An echo sounder looks down through the keel of a small survey boat. Left bare, its round body would trail bubbles across its own face and catch on the ground. It needs a housing under the keel. Datum: the sounder's axis at the keel's face.

- Sounder: 50 mm across, 16 mm high, with an M20 stem that goes up through the hull. A nut inside pulls it upward.
- Keel: a flat about 63 mm wide, ASA.
- Speed: up to 2.3 m/s, mostly ahead.
- When the boat lies ashore, the ground is 29 mm below the keel at the datum, and rises 16 mm per 100 mm forward.
- The sounder's face must look freely down, yet not be the lowest point.
- Always wet when in use; sand and stones.
- 120 a year.

The housing has to lead water smoothly past the face, so it is a ramp between two ellipses: 66 x 166 mm at the keel and 60 x 70 mm at the sole, 20 mm lower. The upper one is set 15 mm forward. The slope ahead is thus about 61 mm long, some 18 degrees, and the one behind is steeper, about 30.

A pocket 50.8 mm across holds the sounder. Its floor is 3 mm thick and is clamped between sounder and keel by the stem's nut. The face then lies at 3 + 16 = 19 mm, 1 mm inside the sole, so the rim meets a stone first. The rim is 4.4 mm thick at its narrowest. At 20 mm the housing still clears the ground.

With a closed wall, the pocket would be a cup with its mouth down. When the boat is set afloat it could keep its air, with a layer 1 mm thick under the face, and the sounder can't work through air. So a 4 mm hole goes through the wall on each side, abreast of the stem and 14 mm below the keel. Water then rises to 12 mm below the keel, 7 mm above the face.

A solid with changing slopes and a pocket, 120 times a year, suits sintered PA12: no tool, and a tough material under water.

The part in CadQuery (millimetres):

```python
"""Transducer fairing. A ramp under the keel, with the transducer's face just inside its sole; z points down from the hull."""

import cadquery as cq

TRANSDUCER_D = 50
TRANSDUCER_HOLE = 20.5
FAIRING_ROOT, FAIRING_SOLE, FAIRING_FLOOR, FAIRING_H = (15, 66, 166), (2, 60, 70), 3, 20  # middle ahead of the stem, width, length
BLEED_D, BLEED_Z = 4, 14  # holes that let the pocket's air out, above the level of the transducer's face

root_ahead, root_width, root_length = FAIRING_ROOT
sole_ahead, sole_width, sole_length = FAIRING_SOLE

fairing = (
    cq.Workplane("XY")
    .moveTo(0, -root_ahead)
    .ellipse(root_width / 2, root_length / 2)
    .workplane(offset=FAIRING_H)
    .moveTo(0, -sole_ahead)
    .ellipse(sole_width / 2, sole_length / 2)
    .loft(ruled=True)
    .faces(">Z")
    .workplane(origin=(0, 0, FAIRING_H))
    .cboreHole(TRANSDUCER_HOLE, TRANSDUCER_D + 0.8, FAIRING_H - FAIRING_FLOOR)
)

# across the pocket, through both walls
bleed = (
    cq.Workplane("YZ", origin=(0, 0, BLEED_Z))
    .circle(BLEED_D / 2)
    .extrude(root_width / 2, both=True)
)

result = fairing.cut(bleed)
```
